Under each motor of a cargo quadcopter, two narrow clamps hold the arm's 25 mm tube. We need the plate that closes this joint from below and ties the clamps together.

Measure from the motor's axis, x along the arm. The clamps are 7 mm long and 40 mm wide, centred at x = ±22. M3 bolts come down at (±22, ±15.5) and end in nuts with toothed washers 6 mm across, pulling 750 N each. The washers must bear fully on the plate.

Hire crews hang small lamps here, so cable ties up to 4.8 mm wide must pass through on both sides of the tube. The plate is the first thing to touch a branch, and it gets wet. Yearly need: 4,000.

The bolts press the plate straight against the clamps, so it sees little bending and 2 mm of glass-epoxy is enough. FR4 doesn't corrode, and a flat part with plain holes is quick to drill and rout.

It is 51 mm long, which ends it flush with the clamps' outer faces. A 6 mm washer on the bolt line then still has 0.5 mm of plate beyond it. Holes are 3.2 mm.

The tie slots are 30 by 5 mm and lie 15.5 mm each side of the centreline, just outside the tube, so a tie can go round the tube itself. On a plain 40 mm strip they would leave only 2 mm of edge. The plate therefore swells to 48 mm at its middle, which leaves 6 mm outside each slot there. An 8 mm blend joins the swell to the strip.

The model, in OpenSCAD:

```openscad
// Lower motor plate.

$fn = 96;

SHEET = 2;  // all plates: FR4 glass-epoxy without copper, black on both faces, pale at the cut edges
SCREW_HOLE = 3.2;  // M3, in the plates
CLAMP_WIDTH = 40;
BOLT_SPAN = 31;  // across the tube
TIP_LENGTH = 7;
TIP_PITCH = 44;  // between the two clamps of a motor head
MOTOR_SEAT_D = 48;
LOWER_PLATE_LENGTH = TIP_PITCH + TIP_LENGTH;
MOTOR_PLATE_CORNER_R = 1;
SEAT_BLEND_R = 8;
TIE_SLOT = [30, 5];
eps = 0.01;

function grid(x_pitch, y_pitch, x = 0, y = 0) =
    [for (i = [-1, 1], j = [-1, 1]) [x + i * x_pitch / 2, y + j * y_pitch / 2]];

HEAD_HOLES = grid(TIP_PITCH, BOLT_SPAN);

// A strip as wide as the clamps, swelling at its middle. The origin is the motor axis, x points outward.
module motor_plate_sketch(heel, reach) {
    offset(r = -SEAT_BLEND_R) offset(delta = SEAT_BLEND_R) {
        offset(r = MOTOR_PLATE_CORNER_R) offset(delta = -MOTOR_PLATE_CORNER_R)
            translate([-heel, -CLAMP_WIDTH / 2])
                square([heel + reach, CLAMP_WIDTH]);
        circle(d = MOTOR_SEAT_D);
    }
}

module slot(size) {
    hull()
        for (i = [-1, 1])
            translate([i * (size[0] - size[1]) / 2, 0])
                circle(d = size[1]);
}

difference() {
    linear_extrude(SHEET)
        difference() {
            motor_plate_sketch(LOWER_PLATE_LENGTH / 2, LOWER_PLATE_LENGTH / 2);
            for (j = [-1, 1])
                translate([0, j * BOLT_SPAN / 2])
                    slot(TIE_SLOT);
        }
    for (p = HEAD_HOLES)
        translate([p[0], p[1], -eps])
            cylinder(d = SCREW_HOLE, h = SHEET + 2 * eps);
}
```
